- Two of these stand end to end on a servo motor's shaft. Each carries one row of eight magnets and a balancing ring at its outer end.
- Shaft: 17.98 mm, with a key 4 mm wide whose top is 10.5 from the axis. Half of the 7.91 N m peak passes through each core.
- Magnets: 40° arcs, 25.4 mm long, inner radius 15.05, glued on. They must be evenly spaced.
- The rows must be 7.5° apart to cut cogging.
- Ring: aluminium, bore 26 H7, 4 mm thick, 35 outside. It must stay tight at 140 °C and may not press on the magnets.
- The core also carries the magnets' flux. Speed up to 5000 rpm.
- 10,000 a year.

Ribs, keyway and hub all lie along the axis, so the part can be pressed and sintered nearly finished. Only bore and hub are turned, in one chucking, so that they run true to each other.

The body is 30 mm across. Eight ribs, 1.2 mm wide and 0.8 high, fill the 5° gaps between the magnets and space them for gluing. They stand 3.75° off the symmetrical place about the keyway. Turn one core over and its magnets shift the other way, which gives the 7.5° from a single part.

At 25.6 mm the body is 0.2 longer than the magnets, so the ring stops on steel. The hub is 26.09 h7. At worst that is 0.048 mm tight cold; aluminium outgrows steel by about 0.036 up to 140 °C, and 0.012 is left.

The bore is 18.02 mm, a slide fit with room for adhesive.

CAD program (CadQuery, mm):

```python
"""Rotor core. It carries one row of magnets and, on its hub, a balance ring; z = 0 is the face between the rows."""

import cadquery as cq

CORE_KEY_W = 4
CORE_KEYWAY_TO = 10.8
POLES, CORE_D, CORE_BORE, CORE_L = 8, 30, 18.02, 25.6  # two cores, back to back
CORE_HUB_D, CORE_HUB_L, CORE_EDGE, RIB_W, RIB_H = 26.09, 4.5, 0.4, 1.2, 0.8  # a rib stands between each two magnets
MAGNET_SKEW = 7.5  # between the two rows: half a cogging period


def core_ribs():
    """The ribs stand half the skew off the symmetrical place about the keyway, so that the core which is turned over gives the other half."""
    return (
        cq.Workplane("XY")
        .polarArray(CORE_D / 2, 180 / POLES + MAGNET_SKEW / 2, 360, POLES)
        .rect(2 * RIB_H, RIB_W)
        .extrude(CORE_L)
        .edges("|Z")
        .fillet(0.3)
    )


end = CORE_L + CORE_HUB_L
core = (
    cq.Workplane("XY")
    .circle(CORE_D / 2)
    .extrude(CORE_L)
    .faces(">Z")
    .workplane()
    .circle(CORE_HUB_D / 2)
    .extrude(CORE_HUB_L)
    .faces(">Z")
    .edges()
    .chamfer(CORE_EDGE)
    .faces(">Z")
    .workplane()
    .hole(CORE_BORE)
    .edges(cq.selectors.RadiusNthSelector(0))  # both ends of the bore
    .chamfer(CORE_EDGE)
)
keyway = cq.Workplane("XY").box(CORE_KEY_W + 0.04, CORE_KEYWAY_TO, end, centered=(True, False, False))

result = core.union(core_ribs()).cut(keyway)
```
